A gear in our servo has to pass over an obstacle. Take the case's deck as z 0. On this wheel's axis stands a fixed hood, 7 across up to z 2.8 and 4.8 across up to z 5.0, with a bush on top ending at z 5.1.

The drive comes in low: a 10-tooth pinion, module 0.3, 20 degrees, shift +0.4, at 9.0 centres, teeth from z 1.15 to 3.1. Below it a 15.4 wheel turns up to z 1.15. Above it on the same axis runs a 7.3 pinion from z 3.15, then a 15.1 wheel from z 7.2.

The torque leaves high, through a hardened pinion with a toothed stub 3.36 across, from z 5.15 to 6.75, which must be fixed in this part. Load at stall is 0.13 N m. All gears float by up to 0.25. Make 200,000 a year.

The low drive and high exit call for a toothed rim with a hollow drum rising from it over the hood. Free-cutting C360 brass suits this much turning, and the load allows it: 0.13 / 0.0075 = 17 N on a 1.1 face, about 150 MPa at the root.

Centres of 9.0 give 50 teeth, shifted −0.4, 15.36 across. The rim lies from z 1.6 to 2.7, between the wheel below and the 7.3 pinion above, with 0.45 to each.

The drum is bored 7.6, 0.3 clear of the hood, and is 9.6 outside, which passes the 7.3 pinion by 0.54. Its top is 1.4 thick and ends at z 6.75, 0.45 under the upper wheel. The hole there is bored to 3.3, so the hard stub bites 0.06 on the diameter like a straight knurl. The bar is turned and bored, hollowed in a second set-up, then hobbed.

The model, in build123d:

```python
"""Second wheel. A wheel with a hollow drum, which sits over the hood of the deck. Here z 0 is the rim's underside, 1.6 above the deck."""

import math
from build123d import *

LEAD_IN = 0.3
MESH_2 = (0.3, 10, 50, 0.4)  # module, pinion teeth, wheel teeth, the pinion's shift (the wheel takes it off)
PRESSURE_ANGLE, BACKLASH = 20, 0.02  # backlash: taken off each tooth


def wheel_of(mesh):
    return mesh[0], mesh[2], -mesh[3]


def tip_d(module, teeth, shift):
    return module * (teeth + 2 + 2 * shift)


def root_d(module, teeth, shift):
    return module * (teeth - 2.5 + 2 * shift)


WHEEL_2_T = 1.1
DRUM_D, DRUM_BORE, DRUM_H, DRUM_TOP_T = 9.6, 7.6, 5.15, 1.4
SPIGOT_2_D = 3.3
KEY_CHAMFER = 0.1
UP = (Align.CENTER, Align.CENTER, Align.MIN)


def turned(*points):
    """A solid of revolution about z from its half section, given as (diameter, z)."""
    with BuildPart() as body:
        with BuildSketch(Plane.XZ):
            Polygon(*[(d / 2, z) for d, z in points], align=None)
        revolve(axis=Axis.Z)
    return body.part


def teeth_outline(module, teeth, shift, tip=None, angle=PRESSURE_ANGLE, thinner=BACKLASH):
    """Involute spur teeth, one of them centred on +x; tip: the diameter of a blank that is turned smaller."""
    pressure = math.radians(angle)
    pitch_r, root_r = module * teeth / 2, root_d(module, teeth, shift) / 2
    base_r, tip_r = pitch_r * math.cos(pressure), (tip or tip_d(module, teeth, shift)) / 2
    thickness = module * (math.pi / 2 + 2 * shift * math.tan(pressure)) - thinner

    def half_angle(r):
        roll = math.acos(min(base_r / r, 1))
        return thickness / (2 * pitch_r) + math.tan(pressure) - pressure - math.tan(roll) + roll

    def point(r, turn):
        return r * math.cos(turn), r * math.sin(turn)

    foot_r, step = max(base_r, root_r), 2 * math.pi / teeth
    flank = (foot_r, (foot_r + tip_r) / 2, tip_r)
    with BuildSketch() as outline:
        with BuildLine():
            for k in range(teeth):
                turn = k * step
                for side in (-1, 1):
                    ThreePointArc(*[point(r, turn + side * half_angle(r)) for r in flank])
                    if foot_r > root_r:
                        Line(*[point(r, turn + side * half_angle(foot_r)) for r in (root_r, foot_r)])
                ThreePointArc(*[point(tip_r, turn + side * half_angle(tip_r)) for side in (-1, 0, 1)])
                gap = (half_angle(foot_r), step / 2, step - half_angle(foot_r))
                ThreePointArc(*[point(root_r, turn + part) for part in gap])
        make_face()
    return outline.sketch


def countersink(mouth_d, z, way=1):
    """A cone of 90 degrees sunk into the upper (way 1) or lower (-1) end z."""
    return turned((0, z), (mouth_d, z), (0, z - way * mouth_d / 2))


with BuildPart() as wheel:
    with BuildSketch():
        add(teeth_outline(*wheel_of(MESH_2)))
    extrude(amount=WHEEL_2_T)
    add(turned((0, WHEEL_2_T), (DRUM_D, WHEEL_2_T), (DRUM_D, DRUM_H - LEAD_IN), (DRUM_D - 2 * LEAD_IN, DRUM_H), (0, DRUM_H)))
    Cylinder(DRUM_BORE / 2, DRUM_H - DRUM_TOP_T, align=UP, mode=Mode.SUBTRACT)
    Cylinder(SPIGOT_2_D / 2, DRUM_H, align=UP, mode=Mode.SUBTRACT)
    add(countersink(SPIGOT_2_D + 2 * KEY_CHAMFER, DRUM_H), mode=Mode.SUBTRACT)

result = wheel.part
```
